Design a disposable, sterile tip that draws 0.5 to 12.5 µL and clips onto a pipette. Heights are from the top face of the deck it hangs in.

- **Deck:** 4.0 mm holes with a 4.3 mm countersink, at 9 mm pitch. The tip's open end must be at +9 mm.
- **Fitting, pressed home:** nose 3.3 mm across, ending at +1.0; O-ring 2.1 × 0.8 mm centred at +2.1; flange 4.15 mm across from +6.8 to +7.8; neck 3.6 mm above. A sleeve pushes on the open end to eject.
- **Filter:** a porous plug, 2.6 mm across and 3.5 mm long, pressed in from above, with at least 5 mm of air between it and the liquid.

The tip must reach 25 mm into a tube. Attaching takes at most 5 N, though the pipette may press with 8.3 N. It is irradiated, used once at 4 to 40 °C and touches watery samples and ethanol. Yearly need: 48 million.

At 48 million a year, only a multi-cavity injection mould makes sense. Medical PP suits the samples and lets the clips spring. It must be a radiation-stabilised grade, because irradiation makes ordinary PP brittle.

The shank is 32 mm long and 3.76 mm across at the top, under a 5 mm shoulder that rests on the deck. Its wall is about 0.3 mm near the point, where the orifice is 0.4 mm.

Full, the liquid stands about 13 mm above the point. The filter seat starts at 25 mm, which leaves about 12 mm of air. The seat is 2.50 to 2.54 mm across, so it grips the plug, between a shoulder and a low ring.

Clipping and sealing are kept apart. A smooth 3.5 mm band squeezes the O-ring by 12.5%, and a cone stops the nose. Above, gaps 1 mm wide at the root part the collar into three clips, whose hooks catch the flange by 0.215 mm a side. In the mould, the outside cavity must leave first, so that the hooks can spring off the core. The attaching force is to be tested.

The model, in FreeCAD:

```python
"""Tip, with its point down at z = 0; the deck's top face is at z = 32."""

import math

import FreeCAD as App
import Part
from FreeCAD import Vector

DRAFT = 1
HOLE_D = 4
TIP_L, COLLAR_H, CLIP_L = 41, 9, 5
SHOULDER_Z, CLIP_Z = TIP_L - COLLAR_H, TIP_L - CLIP_L
CLIPS, CLIP_GAP = 3, 1
FILTER_Z = 25
FILTER_L = 3.5
SEAT_LOW_R, SEAT_HIGH_R = 1.25, 1.27
TIP_OUTSIDE = [(0.47, 0), (0.7, 7), (1.2, 11), (1.88, SHOULDER_Z), (2.5, SHOULDER_Z), (2.58, TIP_L)]
TIP_BORE = [(0.2, 0), (0.4, 7), (0.85, 11), (1.12, FILTER_Z), (SEAT_LOW_R, FILTER_Z), (SEAT_HIGH_R, FILTER_Z + FILTER_L)]
TIP_RING = [(1.23, 28.7), (1.32, 29.2)]  # keeps the filter in its seat
TIP_SEAL = [(1.4, 32.6), (1.74, 33.1), (1.76, 35), (2.06, 35.9)]  # filter's funnel and fitting's stop, band for its 2.1 x 0.8 O-ring, lead-in
TIP_HOOK = [(2.1, 39.9), (1.86, 40.1), (1.86, 40.3), (2.2, TIP_L)]  # closes over the fitting's 4.15 flange


def gap_outline(z, grow):
    """Outline of the gap along +x at height z, grown on all sides."""
    x1, x2 = HOLE_D / 4 - grow, HOLE_D * 3 / 4 + grow
    y = CLIP_GAP / 2 + grow
    return Part.makePolygon([Vector(x1, -y, z), Vector(x2, -y, z), Vector(x2, y, z), Vector(x1, y, z), Vector(x1, -y, z)])


# Drawn towards -y, where a gap takes the seam out of the clips
outline = TIP_OUTSIDE + (TIP_BORE + TIP_RING + TIP_SEAL + TIP_HOOK)[::-1]
points = [Vector(0, -r, z) for r, z in outline]
profile = Part.Face(Part.makePolygon(points + points[:1]))
tip = profile.revolve(Vector(0, 0, 0), Vector(0, 0, 1), 360)

# Gaps part the collar's mouth into clips
grow = CLIP_L * math.tan(math.radians(3 * DRAFT))
gap = Part.makeLoft([gap_outline(CLIP_Z, 0), gap_outline(TIP_L, grow)], True, True)
for i in range(CLIPS):
    tip = tip.cut(gap.rotated(Vector(0, 0, 0), Vector(0, 0, 1), -90 + i * 360 / CLIPS))

result = tip.removeSplitter()
Part.show(result)
```
